A driverless pallet truck carries a soft, pressure-sensitive safety edge round its foot. This part is the firm backing that the edge sticks to.

- It follows the truck's base plate: 772 mm wide, front corners of 72 mm radius, plate 8 mm thick with its top 72 mm above the floor.
- The safety edge is 34 mm high, from 40 to 74 mm above the floor, and runs round the front and both sides.
- On each side a floor skid begins 309 mm behind the plate's front edge; the backing must end there.
- The edge's 5 mm lead passes inward on the right, 284 mm behind the plate's front edge and 52 mm above the floor, in a bush for a 14 mm hole.
- Stalled against an obstacle, the truck pushes with up to 2.7 kN; take this over 200 mm of length.
- Indoor use, 300 a year.

The edge needs a smooth, continuous face, so I use one strip of S355, laser cut flat with its lead hole and rolled round the two corners. No tool is needed at 300 a year.

The strip is 30 mm high, from 42 to 72 mm above the floor. Its top is flush with the base plate, and the safety edge overlaps it by 2 mm above and below, so no steel stands proud of the rubber.

The upper 8 mm lie against the plate's edge and are welded there. The other 22 mm hang free. An obstacle lower than the plate puts all 2.7 kN on them, at worst at their lower edge, at a lever of 22 mm: 59 N m. Over 200 mm of length, 4 mm of thickness gives 200 x 4²/6 = 533 mm³, hence 111 MPa. That is far below yield, and 4 mm still rolls easily to 72 mm inside radius.

Both ends stop square at the skids. The single 14 mm hole sits on the right, 25 mm ahead of the strip's end.

CAD program (CadQuery, mm):

```python
"""Bumper rim. Z = 0 is the floor, and y = 0 lies 414 mm behind the base plate's front edge.

The front faces -Y; right is +X, as seen by someone who stands before the truck and faces it.
"""

import cadquery as cq

BASE_Z = 64
BASE_T = 8
BASE_HALF = 386
BASE_FRONT = -414
BASE_R = 72
BASE_TOP = BASE_Z + BASE_T
RIM_T, RIM_H, RIM_END = 4, 30, -105
EDGE_LEAD, RIM_PORT_D = (-130, 52), 14


def rim_block(out):
    front = BASE_FRONT - out
    return (
        cq.Workplane("XY", origin=(0, front, BASE_TOP - RIM_H))
        .box(2 * (BASE_HALF + out), RIM_END - front, RIM_H, centered=(True, False, False))
        .edges("|Z and <Y")
        .fillet(BASE_R + out)
    )


port = (
    cq.Workplane("YZ", origin=(BASE_HALF, 0, 0))
    .center(*EDGE_LEAD)
    .circle(RIM_PORT_D / 2)
    .extrude(2 * RIM_T, both=True)
)

rim = rim_block(RIM_T).cut(rim_block(0)).cut(port)

result = rim
```
